A slide-in battery, 116 long, 240 wide, 92 high and 4.7 kg, enters the robot from behind through a door. Please design what it slides on and what holds the fixed half of its connector.

Heights are from the top of the base plate. Lengths run forward from a line through two M5 threads in that plate, at 142 to each side of the middle.
- The battery's front face must stop at 60.
- The connector starts at that face and reaches back into the battery, on two M4 screws 28 apart, at height 93. It floats 2 mm each way.
- A chassis foot 5 high begins at 44, and a wall stands at 71.
- The door's sill is 8.5 high.
- A hold-down strap shares the two M5 screws. Its sides lead the battery in, with 1.5 mm of play at each.

Pushing the battery home may put 50 N on the connector. Staff do this without seeing the connector. 150 a year, indoors.

Floor, stop and connector mount can be one piece, so their positions don't depend on assembly. It is laser-cut and bent from 2 mm S235, then powder-coated.

The floor is a low hat whose top is at 12. That carries the battery 3.5 above the door's sill and clears the 5 mm chassis foot. The hat is 72 long; under 46 N its floor sees 46 x 238 / 8 / 48 = 29 MPa.

A tongue 60 wide runs forward from the floor and turns up, with its rear face at 60. It stops the battery and takes the connector at height 93. With 50 N there, the tongue's root sees 50 x 82 / 40 = 103 MPa and the top gives about 3 mm, still clear of the wall ahead. The tongue ends 9 short of the wall, room for the screw heads.

At the mouth, a lip 160 wide slopes down at 30 degrees, so the battery finds the floor by feel.

The model, in OpenSCAD:

```openscad
// Battery tray. The battery slides in over its lip and along its floor, up to the tongue that carries the plug.

$fn = 96;
eps = 0.01;

THIN_T = 2;
PLATE_T = 6;
PLATE_Z = 69;
PLATE_TOP = PLATE_Z + PLATE_T;
BAY_X = 130;  // the two M5 threads stand this far behind the wheels' axle, from which BATTERY_X is measured
BATTERY = [116, 240, 92];
BATTERY_X = -128;
BATTERY_NOTCH = [26, 48, 22];
PLUG_BOLTS = 28;
STRAP_BACK = 36;
STRAP_BOLT_Y = 142;
LIP = 12;
LIP_ANGLE = 30;
LIP_W = 160;
TRAY_LEN = 72;
TRAY_RISE = 10;  // the tray lifts the battery over the chassis foot and the door's sill
TRAY_STOP = [60, 92];
BATTERY_Z = PLATE_TOP + THIN_T + TRAY_RISE;
PLUG_X = BATTERY_X + BATTERY[0] / 2;
PLUG_Z = BATTERY_Z + BATTERY[2] - BATTERY_NOTCH[2] / 2;
CLEARANCE_M4 = 4.5;
CLEARANCE_M5 = 5.5;
FLANGE_R = 5;
TONGUE_R = 8;

half = THIN_T / 2;
end = STRAP_BOLT_Y + 9;
leg = BATTERY[1] / 2 - half;
floor_z = TRAY_RISE + half;
stop = BAY_X + PLUG_X + half;
top = floor_z + TRAY_STOP[1];

function polar(radius, angle) = radius * [cos(angle), sin(angle)];
function unit(v) = v / norm(v);
function left(v) = [-v.y, v.x];

// One side of a bend at p, from the way u to the way v; side is 1 on the left, -1 on the right.
function bend(p, u, v, thickness, side) =
    let (
        turn = sign(cross(u, v)),
        angle = acos(u * v),
        middle = 1.5 * thickness,
        centre = p + unit(v - u) * middle / cos(angle / 2),
        radius = middle - side * turn * thickness / 2,
        start = atan2(u.y, u.x) - turn * 90,
        steps = ceil($fn * angle / 360)
    )
    [for (i = [0 : steps]) centre + polar(radius, start + turn * angle * i / steps)];

function strip_side(points, thickness, side) =
    let (
        last = len(points) - 1,
        ways = [for (i = [0 : last - 1]) unit(points[i + 1] - points[i])],
        shift = side * thickness / 2
    )
    [
        points[0] + shift * left(ways[0]),
        for (i = [1 : last - 1]) each bend(points[i], ways[i - 1], ways[i], thickness, side),
        points[last] + shift * left(ways[last - 1])
    ];

// A strip along a line of bends; the inside radius is one thickness.
module bent_section(thickness, points) {
    right_side = strip_side(points, thickness, -1);
    left_side = strip_side(points, thickness, 1);
    polygon(concat(right_side, [for (i = [len(left_side) - 1 : -1 : 0]) left_side[i]]));
}

// At the mouth of the battery's bay, in section: it leans out to that side.
module flared_lip(level, way) {
    root = -STRAP_BACK - THIN_T;
    reach = polar(LIP, LIP_ANGLE);
    bent_section(THIN_T, [[0, level], [root, level], [root - reach.x, level + way * reach.y]]);
}

module tray() {
    intersection() {
        rotate([90, 0, 90])
            linear_extrude(TRAY_LEN + 2 * eps, center = true)
                bent_section(THIN_T, [
                    [-end - eps, half], [-leg, half], [-leg, floor_z],
                    [leg, floor_z], [leg, half], [end + eps, half]
                ]);
        translate([0, 0, -1])
            linear_extrude(TRAY_RISE + THIN_T + 2)
                offset(r = FLANGE_R) offset(delta = -FLANGE_R)
                    square([TRAY_LEN, 2 * end], center = true);
    }
}

module tongue() {
    intersection() {
        rotate([90, 0, 0])
            linear_extrude(TRAY_STOP[0] + 2 * eps, center = true)
                bent_section(THIN_T, [[0, floor_z], [stop, floor_z], [stop, top + eps]]);
        rotate([90, 0, 90])
            linear_extrude(2 * (stop + THIN_T), center = true)
                hull() {
                    for (side = [-1, 1])
                        translate([side * (TRAY_STOP[0] / 2 - TONGUE_R), top - TONGUE_R])
                            circle(TONGUE_R);
                    translate([-TRAY_STOP[0] / 2, 0])
                        square([TRAY_STOP[0], 1]);
                }
    }
}

difference() {
    union() {
        tray();
        tongue();
        rotate([90, 0, 0])
            linear_extrude(LIP_W, center = true)
                flared_lip(floor_z, -1);
    }
    for (side = [-1, 1]) {
        translate([stop, side * PLUG_BOLTS / 2, PLUG_Z - PLATE_TOP])
            rotate([0, 90, 0])
                cylinder(h = THIN_T + 2 * eps, d = CLEARANCE_M4, center = true);
        translate([0, side * STRAP_BOLT_Y, -eps])
            cylinder(h = THIN_T + 2 * eps, d = CLEARANCE_M5);
    }
}
```
